In a robot's cast outer arm, this part holds a servo motor coaxially above a strain wave reducer and fixes both to the arm, with the reducer's seating face as datum. The reducer is 90 mm across, with twelve M3 screws on 84 mm from 0° that reach 9.5 mm past its face; the motor's face lies 12 mm above, with a 50 mm spigot 3 mm high and four M4 screws on 70 mm from 45° that reach 8 mm past it, and the arm offers a seat 3.5 mm above the datum, a 94 mm H7 bore reaching 8.5 mm below that seat, six M4 threads on 102 mm from 30°, and room 111 mm across, broken by two 9.8 mm bosses at x 20.5, y ±48.5. Grease between motor and reducer must not leak, the joint carries 73 N m of torque and, at rest, 25 N m of tilt, and 1,500 are needed a year.

Motor and reducer must share one axis, so the bores that centre them belong in one turned piece. I turn it from 6061-T6. A 90 mm recess, 4.5 mm deep, centres the reducer; a 50 mm bore centres the motor; and a pilot of 93.96 mm locates the whole drive in the arm with 0.04 mm of play. The pilot is 8 mm long and stops 0.5 mm short of the bore's floor. The ring left round the recess is 2 mm thick.

The 110 mm flange is 8.5 mm thick and has two notches that pass the bosses with 0.7 mm of room. Its six screws carry 73 / (6 × 0.051) = 240 N each by friction.

Each face has an O-ring groove 1.15 mm deep for 1.5 mm cord. The motor's threads are blind, their drill holes ending 1.4 mm above the reducer's face, so grease can't creep up them. The piece is anodised.

The model, in FreeCAD:

```python
"""Elbow adapter."""

import FreeCAD as App
import Part
from FreeCAD import Vector
from math import acos, atan2, cos, degrees, radians, sin


def polar(radius, angle):
    return Vector(radius * cos(radians(angle)), radius * sin(radians(angle)), 0)


def bolt_circle(count, d, start=0):
    return [polar(d / 2, start + 360 * k / count) for k in range(count)]


FIT = 0.04  # play of a pilot in its H7 bore
EDGE = 0.4  # chamfer of turned edges
CLEAR = {3: 3.4, 4: 4.5, 5: 5.5, 8: 9}
PITCH = {3: 0.5, 4: 0.7, 5: 0.8, 8: 1.25}
TAP_DRILL = {3: 2.5, 4: 3.3, 5: 4.2, 8: 6.8}
ELBOW_GEAR = dict(ring=90, ring_circle=84, seals=(75, 53))
RING_SCREWS = 12
SEAL_GROOVE = 1.15
FRAME_60 = dict(pilot=50, circle=70)
ADAPTER = 12  # from the motor's face to the reducer's
MOTOR_THREAD, MOTOR_SEAL, SEAL_WIDTH = 9.2, 54, 2
ADAPTER_D, ADAPTER_PILOT, ADAPTER_SPIGOT, ADAPTER_RECESS, ADAPTER_SCREWS, ADAPTER_NOTCH = 110, 94, 3.5, 4.5, bolt_circle(6, 102, 30), 5.6
COVER_SCREWS = [Vector(20.5, 48.5, 0), Vector(20.5, -48.5, 0)]
NOTCH_EASE = 7  # radius of the notches' outer corners


def rods(d, z0, z1, at):
    return [Part.makeCylinder(d / 2, abs(z1 - z0), Vector(p.x, p.y, min(z0, z1))) for p in at]


def drilled_depth(size, thread):
    return thread + 2 * PITCH[size]


def blind_thread(size, mouth, way, at, thread):
    """A tapped hole from the level mouth, up (1) or down (-1), with its tap drill running on."""
    return (rods(size, mouth, mouth + way * thread, at)
            + rods(TAP_DRILL[size], mouth, mouth + way * drilled_depth(size, thread), at))


def motor_screws(frame):
    return bolt_circle(4, frame["circle"], 45)


def ring_screws(gear):
    return bolt_circle(RING_SCREWS, gear["ring_circle"])


def seal_groove(bore, z0, z1):
    """For an O-ring of this bore: it is squeezed by 23% and fills 77%."""
    inner = bore / 2 - 0.1
    base = Vector(0, 0, z0)
    return Part.makeCylinder(inner + SEAL_WIDTH, z1 - z0, base).cut(Part.makeCylinder(inner, z1 - z0, base))


def arc(start, middle, end):
    return Part.Arc(start, middle, end).toShape()


def notch(centre):
    """The edges of one notch, counterclockwise about the flange, its outer corners rounded."""
    angle = degrees(atan2(centre.y, centre.x))
    reach = ADAPTER_D / 2 - NOTCH_EASE
    apart = ADAPTER_NOTCH + NOTCH_EASE
    distance = centre.Length
    half = degrees(acos((reach**2 + distance**2 - apart**2) / (2 * reach * distance)))
    corners = []
    for a in (angle - half, angle + half):
        c = polar(reach, a)
        outward = polar(1, a)
        to_notch = (centre - c) * (1 / apart)
        between = outward + to_notch
        between.normalize()
        corners.append((polar(ADAPTER_D / 2, a), c + between * NOTCH_EASE, c + to_notch * NOTCH_EASE))
    (a0, a1, a2), (b0, b1, b2) = corners
    edges = [arc(a0, a1, a2), arc(a2, polar(distance - ADAPTER_NOTCH, angle), b2), arc(b2, b1, b0)]
    return edges, a0, b0


def adapter_plan():
    """The elbow adapter's flange, notched for the arm's two bosses."""
    upper, upper_start, upper_end = notch(COVER_SCREWS[0])
    lower, lower_start, lower_end = notch(COVER_SCREWS[1])
    back = arc(upper_end, Vector(-ADAPTER_D / 2, 0, 0), lower_start)
    front = arc(lower_end, Vector(ADAPTER_D / 2, 0, 0), upper_start)
    return Part.Face(Part.Wire(upper + [back] + lower + [front]))


# Turned profile as (radius, z); the rim runs 1 mm past the flange, which the plan trims
recess = ELBOW_GEAR["ring"] / 2  # the recess centres the reducer on the motor
bore = FRAME_60["pilot"] / 2
rim = ADAPTER_D / 2
pilot = (ADAPTER_PILOT - FIT) / 2
profile = [
    (recess + EDGE, -ADAPTER_RECESS),
    (recess, -ADAPTER_RECESS + EDGE),
    (recess, 0),
    (bore + EDGE, 0),
    (bore, EDGE),
    (bore, ADAPTER - EDGE),
    (bore + EDGE, ADAPTER),
    (rim - EDGE, ADAPTER),
    (rim + 1, ADAPTER - EDGE - 1),
    (rim + 1, ADAPTER_SPIGOT + EDGE + 1),
    (rim - EDGE, ADAPTER_SPIGOT),
    (pilot, ADAPTER_SPIGOT),
    (pilot, -ADAPTER_RECESS + EDGE),
    (pilot - EDGE, -ADAPTER_RECESS),
]
points = [Vector(r, 0, z) for r, z in profile]
turned = Part.Face(Part.makePolygon(points + points[:1])).revolve(Vector(0, 0, 0), Vector(0, 0, 1), 360)
# Turn the seam into a notch, so that the rim's chamfers stay whole
turned.rotate(Vector(0, 0, 0), Vector(0, 0, 1), degrees(atan2(COVER_SCREWS[0].y, COVER_SCREWS[0].x)))

plan = adapter_plan()
plan.translate(Vector(0, 0, -ADAPTER_RECESS - 1))
adapter = turned.common(plan.extrude(Vector(0, 0, ADAPTER_RECESS + ADAPTER + 2)))

adapter = adapter.cut(seal_groove(ELBOW_GEAR["seals"][0], 0, SEAL_GROOVE))
adapter = adapter.cut(rods(3, 0, ADAPTER, ring_screws(ELBOW_GEAR)))
adapter = adapter.cut(rods(CLEAR[4], 0, ADAPTER, ADAPTER_SCREWS))
adapter = adapter.cut(blind_thread(4, ADAPTER, -1, motor_screws(FRAME_60), MOTOR_THREAD))
adapter = adapter.cut(seal_groove(MOTOR_SEAL, ADAPTER - SEAL_GROOVE, ADAPTER))

result = adapter
Part.show(result)
```
